A drone's grab hangs between two of these end pieces, one at each end of its screw. Datum is the screw's axis; all positions are seen along it.

The piece holds:
- the screw's flanged bearing, 6 × 13 × 5 mm, on the datum
- two 8 mm guide rods, 40 mm to each side and 22 mm below
- two 10 mm bars, 44 mm to each side and 64 mm below, which land on the load's handle

It hangs from two square tubes, 25 mm wide, that cross above it parallel to the screw. Their undersides are 18 mm above the datum, and their centres are 20 mm to one side and 180 mm to the other. They may be drilled.

The load is 100 N, shared by two end pieces. At 3 g take 150 N on this one, possibly all on the rod nearer the far tube. Outdoor use; 24 a year.

Every interface is a round seat or a straight edge in one plane, so a flat plate does it. I laser cut 6 mm 6061-T6, then ream the seats in a jig, because a laser edge isn't true enough for a bearing.

The bearing's seat is 12.99 mm for a press fit. The rods get 8.03 mm and the bars 10.1 mm, both for bonding. Two legs, 20 mm wide at their feet, reach down to the bars and leave about 5 mm of metal round each hole.

The top edge lies flat under both tubes. Two M3 threads per tube, tapped into that edge, pull the plate up.

Toward the far tube the plate narrows to an arm 13 mm deep. With 150 N on the nearer rod that tube takes 45 N, so the arm's root sees 45 × 126 / 169 mm³ = 34 MPa.

Two windows save weight. The plate is tumbled and anodised, with the bearing's seat plugged in the bath: a film of 0.01 mm would narrow it by about 0.01 mm, and double its grip on the bearing.

The model, in build123d:

```python
"""Grab beam."""

from functools import cache
from build123d import *

Y = Vector(0, 1, 0)
Z = Vector(0, 0, 1)
ORIGIN = Vector(0, 0, 0)
SIDES = (1, -1)
PITCH = {2.5: 0.45, 3: 0.5, 4: 0.7, 5: 0.8}
LEAD_IN = 0.5
F686_SEAT = 12.99
RAIL_Y = 100
RAIL_SIDE = 25
ROD_SEAT_D = 8.03
ROD_Y = 40
ROD_DROP = 22
GRAB_Y = -80
GRAB_DROP = 18
BEAM_T = 6
BEAM_SCREW_OFF = 6
BAR_D = 10
BAR_Y = 44
BAR_DROP = 64


def at(origin=ORIGIN, z=Z, x=None):
    """A place: its origin, and the ways of its Z and X."""
    return Plane(origin, x_dir=x, z_dir=z).location


def boss(start, way, d, length, mode=Mode.ADD):
    with Locations(at(start, way)):
        Cylinder(d / 2, length, align=(Align.CENTER, Align.CENTER, Align.MIN), mode=mode)


def bore(start, way, d, length):
    boss(start, way, d, length, Mode.SUBTRACT)


def countersink(start, way, d, mouth):
    """A 90 degree cone that leads from the mouth into a hole of diameter d."""
    with Locations(at(start, way)):
        Cone(mouth / 2, d / 2, (mouth - d) / 2, align=(Align.CENTER, Align.CENTER, Align.MIN), mode=Mode.SUBTRACT)


def fitted_bore(start, way, d, length, ends=2):
    """A bore for a fit, with a lead-in at its start, or at both ends."""
    bore(start, way, d, length)
    for mouth, inward in [(start, way), (Vector(start) + way * length, -way)][:ends]:
        countersink(mouth, inward, d, d + 2 * LEAD_IN)


def tapped(start, way, d, depth):
    """A blind thread, and the core hole that runs on under it."""
    bore(start, way, d, depth)
    bore(start, way, d - PITCH[d], depth + 2 * PITCH[d])


def outline(points, radius=0, plane=Plane.XY):
    """A sketch through corners (u, v) or (u, v, radius)."""
    corners = [p[:2] for p in points]
    if sum(a[0] * b[1] - a[1] * b[0] for a, b in zip(corners, corners[1:] + corners[:1])) < 0:
        corners.reverse()
    with BuildSketch() as sketch:
        Polygon(*corners, align=None)
        for u, v, *own in points:
            if r := own[0] if own else radius:
                fillet(sketch.vertices().sort_by_distance((u, v, 0))[0], r)
    return plane * sketch.sketch


def mirrored(half):
    """The corners of a symmetric outline, from those of its right half."""
    return half + [(-p[0], *p[1:]) for p in reversed(half)]


BEAM_SEATS = [(0, 0, F686_SEAT)] + [(s * ROD_Y, -ROD_DROP, ROD_SEAT_D) for s in SIDES] + [(s * BAR_Y, -BAR_DROP, BAR_D + 0.1) for s in SIDES]
BEAM_SCREWS = [s * RAIL_Y - GRAB_Y + k * BEAM_SCREW_OFF for s in SIDES for k in SIDES]


@cache
def make_grab_beam():
    """Hangs under both carriage rails, and carries one end of the grab's screw, rods and landing bars."""
    end = RAIL_Y - GRAB_Y + RAIL_SIDE / 2
    with BuildPart() as part:
        leg = [(BAR_Y + 10, -BAR_DROP - 10, 8), (BAR_Y - 10, -BAR_DROP - 10, 8), (BAR_Y - 12, -ROD_DROP - 8, 6)]
        extrude(outline([(-BAR_Y - 10, GRAB_DROP, 2), (end, GRAB_DROP, 2), (end, 5, 4), (BAR_Y + 10, 5, 12), *mirrored(leg)]), BEAM_T)
        for s in SIDES:
            extrude(outline([(s * 13, -22), (s * 28, -22), (s * 40, -8), (s * 40, 3), (s * 13, 3)], 4), BEAM_T, mode=Mode.SUBTRACT)
        for u, v, d in BEAM_SEATS:
            fitted_bore((u, v, 0), Z, d, BEAM_T)
        for u in BEAM_SCREWS:
            tapped((u, GRAB_DROP, BEAM_T / 2), -Y, 3, 8)
    return part.part


result = make_grab_beam()
```
